Four folding arms of a drone must stay put while it rides in a van. Design the holder that takes one arm; the same piece has to serve left and right, standing on the deck or hanging under it.

Take the centre of the stowed arm as datum. The arm is a carbon tube, 38 mm in diameter, and swings in level from the outboard side. Stowed, it lies 6.5° off square to the line of the two screws below, with its free end inboard. The deck's face is 37 mm from the tube's centre. Two 3.5 mm thread-forming screws come through the deck at 12 and 28 mm inboard of the centre, and reach 10 mm past its face.

Arm and motor weigh about 1.7 kg, so a 3 g bump gives some 50 N. Their centre of mass lies about 440 mm from the arm's hinge and the holder only 325 mm, so the holder takes some 68 N. The holder also stops the arm's swing. It is worked by hand, without tools, in wet and cold. Quantity: 400 a year.

An arm that is pushed in by hand, and must stay there while a strap is closed round it, calls for a springy C. Its bore is the tube's 38 mm and its mouth is 34, so each jaw gives 2 mm as the tube snaps past. The lips flare outward to guide it. The closed back of the C is the stop.

Hard TPU, 74 Shore D, bends that far again and again and does not scratch carbon. The jaws are 5 mm thick and the piece is 14 mm wide. At each face the slanting tube is 0.8 mm out of line with the bore, and the TPU yields to it.

The C guides and stops the arm, but alone it would not hold it through the bump. At a modulus of some 500 MPa the jaw away from the foot springs about 3.5 N per mm at its lip. Even if it gave the whole 4 mm, the tube would come out at some 12 N, with friction of 0.3, against the 68 N. So each holder has a hook-and-loop strap, 10 mm wide, 1.5 thick and 330 long. It lies in a groove under the foot, where the two screws pass through it, and is closed by hand round C and tube with 120 mm of overlap. Threaded through the stem's opening, which runs along the tube, it would have to twist.

The lips stand 0.8 mm proud of the tube, so the strap bears on them and holds the tube mainly by keeping them shut. It presses the lip away from the foot inward with its full pull, and the other with about half of it. The tube's flank slopes 1 in 2 there, so without friction the lips hold it back with 0.75 of the strap's pull. As the tube works outward their share falls, but the strap then bears on the tube too, and together they keep about 0.67. So the strap carries up to 68 / 0.67, or some 100 N. On 1200 mm² of overlap that is 0.08 N/mm², against the 0.1 or so that such tape commonly holds in shear; friction lessens the pull. The strap is held clear of the mouth while the arm swings in. In flight it is closed round the empty C, so that no loose end reaches a rotor.

A sloping stem carries the C to a foot inboard of the tube, over the two screws, and leaves the mouth free. The foot has 2.7 mm pilot holes, 12 mm deep from the deck's face. The strap's groove is 11 mm wide and 1.5 deep, so the foot still stands on the deck at both sides of it, and the screws keep 8.5 mm in the TPU. Openings in stem and foot keep the sections even for moulding. The stem's leaves 3.5 mm to the bore, about as much as on its inboard side; with its sloping edge 2 mm nearer, only 1.5 mm would be left there, beside jaws of 5. The foot's opening stays 3.5 mm above the groove. The strap is bought, and the model below doesn't include it.

The profile is the same through its whole width, but for the groove and the pilot holes. These lie in the middle of the width, and one slide in the mould forms them all. So turning the piece over makes the other hand. One mould then serves all 400.

The part in CadQuery (millimetres):

```python
"""Arm clip. Springy C of hard TPU, 74 Shore D, that takes a folded arm. The origin is the middle of the tube."""

import cadquery as cq

TAPPING_PILOT = 2.7  # for 3.5 mm screws for plastics
ARM_D = 38
CLIP_H = 37
CLIP_T = 14
CLIP_JAW = 5
CLIP_MOUTH = 34
CLIP_SCREWS = (-28, -12)
STRAP_GROOVE_W, STRAP_GROOVE_H = 11, 1.5  # under the foot, for a 10 mm hook-and-loop strap that the screws pass through


def outline(points):
    """A plate as thick as the clip, through corners (x, y)."""
    return cq.Workplane("XY").polyline(points).close().extrude(CLIP_T / 2, both=True)


r = ARM_D / 2
foot_section = (
    cq.Sketch()
    .polygon([
        (-35, -CLIP_H), (-6, -CLIP_H), (-6, -15), (-12, 17), (-19, 12), (-29, -12), (-35, 8 - CLIP_H), (-35, -CLIP_H)
    ])
    .vertices(cq.selectors.NearestToPointSelector((-29, -12, 0)))
    .fillet(30)
)
foot = cq.Workplane("XY").placeSketch(foot_section).extrude(CLIP_T / 2, both=True)
lip = (
    outline([(8, CLIP_MOUTH / 2), (12, CLIP_MOUTH / 2), (20, r), (19, r + 4), (8, r + 2.5)])
    .edges("|Z")
    .filter(lambda e: e.Center().x > 15)
    .fillet(1)
)
bore = cq.Workplane("XY").circle(r).extrude(CLIP_T / 2, both=True)
mouth = cq.Workplane("XY").rect(ARM_D, CLIP_MOUTH, centered=(False, True)).extrude(CLIP_T / 2, both=True)
web_window = outline([(-28.5, -22), (-9.8, -22), (-23.7, -8.1)]).edges("|Z").fillet(2)  # leaves 3.5 to the bore
foot_window = (
    cq.Workplane("XY")
    .box(7, 6.5, CLIP_T)
    .edges("|Z")
    .fillet(2)
    .translate((sum(CLIP_SCREWS) / 2, 8.25 - CLIP_H, 0))
)
strap_groove = cq.Workplane("XY").box(2 * CLIP_H, 2 * STRAP_GROOVE_H, STRAP_GROOVE_W).translate((0, -CLIP_H, 0))

result = (
    cq.Workplane("XY")
    .circle(r + CLIP_JAW)
    .extrude(CLIP_T / 2, both=True)
    .union(foot)
    .union(lip)
    .union(lip.mirror("XZ"))
    .cut(bore)
    .cut(mouth)
    .cut(web_window)
    .cut(foot_window)
    .cut(strap_groove)
    .copyWorkplane(cq.Workplane("XZ", origin=(0, -CLIP_H, 0)))
    .pushPoints([(x, 0) for x in CLIP_SCREWS])
    .circle(TAPPING_PILOT / 2)
    .cutBlind(-12)
)
```
